- Job: keep a breaker's handle from reaching OFF while its contacts are welded shut. With the contacts open, the link must be out of the way.
- Datum: a fixed 4 mm guide stud, x toward the load end, z toward the front.
- The lower end rides on a 3 mm pin in the contact rotor. This pin is at (-4.0, -10.8) with contacts closed, (-4.3, -11.9) welded and (-6.8, -16.2) open. It can overrun slightly at both ends.
- The handle lever pivots at (-14.0, 15.2). Its toe has a flat underside 1.5 mm below the pivot, about 14 to 19 mm out. At 0° this flat is parallel to x; the angle grows as the toe goes down.
- Welded: the toe must be stopped at 8.5°; OFF is at 16°. Open: the toe must pass freely to 18.5°.
- The toe is 1.52 mm thick and runs in the same plane. The gap between side plate and stud head is 1.9 mm.
- Load: 60 N at the grip gives 60 x 56 / 17.6 / 2 = 95 N on each link.
- 200,000 a year.

The contact rotor itself should decide whether the handle may reach OFF, so the link is a strut that rises and falls with the rotor's pin. It is blanked from 1.52 mm DC01 and zinc plated.

- **Foot:** a 3.1 mm hole on the 3 mm pin.
- **Slot:** 4.2 mm wide on the 4 mm stud. The distance from pin to stud changes from 11.5 to 17.6 mm. The slot allows 11.0 to 18.0 mm, so it never stops the rotor.
- **Top:** a 3.8 mm radius centred 20.5 mm above the foot. With welded contacts it meets the toe at 8.5°. With open contacts it has dropped far enough to leave about 1.8 mm at 18.5°. Being round, it meets the toe's flat in the same way at any tilt.
- **Width:** 7.6 mm, which leaves 1.7 mm on each side of the slot. There, 95 N over 2 x 1.7 x 1.52 mm gives 18 MPa of compression. The toe also pushes about 11° off the link's line, so 95 x sin 11° = 18 N bends the two sides. Taken on the safe side as 7 mm cantilevers with 9 N each, they see 9 x 7 / (1.52 x 1.7² / 6) = 86 MPa. Together that is 104 MPa, below the 140 MPa that DC01 bears before it yields, so plain soft steel is enough.

CAD program (build123d, mm):

```python
"""Isolation link. It rides on a drive pin. While a contact is welded shut it stays up, and stops the lever well short of OFF.

The link is drawn upright with its foot hole at the origin, not the guide stud. AXLE and GUIDE are places in the breaker, and serve only to work out the slot.
"""

from build123d import *

V = Vector  # a point of the side view, (x, z)
PLAN = Plane.XY
SIDE = Plane.XZ
BOTH = (-1, 1)
DRAFT = 0.5
SHEET = 1.52
LENGTH = 140
AXLE = V(-13.5, 24.5)
CRANK = 9.6
CRANK_ON = 9
DRIVE_D = 3
OPENING, WIPE = 30, 7  # degrees; the play of the pivots takes up about 3 of the wipe
SWING = OPENING + WIPE
GUIDE = V(0, 33.8)
ISOLATOR_L = 20.5
ISOLATOR_W = 7.6
PIN_D = 4
PLAY = 0.1


def turned(point, angle, about=V(0, 0)):
    return about + (point - about).rotate(Axis.Z, -angle)


def drive_pins(angle):
    """Their places with the rotors turned so far from ON."""
    return [AXLE + turned(V(s * CRANK, 0), CRANK_ON + angle) for s in BOTH]


def discs(d, *centres):
    with BuildSketch() as face:
        with Locations(*centres or [(0, 0)]):
            Circle(d / 2)
    return face.sketch


def prism(sketch, start, end, plane=PLAN, draft=DRAFT):
    """The sketch drawn out along the plane's normal; it narrows from start to end."""
    solids = [Solid.extrude(face, (0, 0, abs(end - start))) for face in sketch.faces()]
    if draft:
        solids = [s.draft(s.faces().sort_by(Axis.Z)[1:-1], PLAN, draft) for s in solids]
    return [plane.offset(start) * (s if end > start else s.mirror(PLAN)) for s in solids]


def pad(*sizes, mode=Mode.ADD, **options):
    add(prism(*sizes, **options), mode=mode)


def slab(sketch, thickness=2 * LENGTH, plane=SIDE, mode=Mode.ADD):
    pad(sketch, -thickness / 2, thickness / 2, plane, 0, mode=mode)


def pierce(sketch, plane=SIDE):
    slab(sketch, plane=plane, mode=Mode.SUBTRACT)


def oblong(start, end, width):
    with BuildSketch() as face:
        with Locations((0, (start + end) / 2)):
            SlotCenterToCenter(end - start, width, rotation=90)
    return face.sketch


with BuildPart() as bar:
    slab(oblong(0, ISOLATOR_L, ISOLATOR_W), SHEET)
    pierce(discs(DRIVE_D + PLAY))
    pierce(oblong(*[(GUIDE - drive_pins(angle)[1]).length for angle in (-3, SWING + 3)], PIN_D + 2 * PLAY))

result = bar.part
```
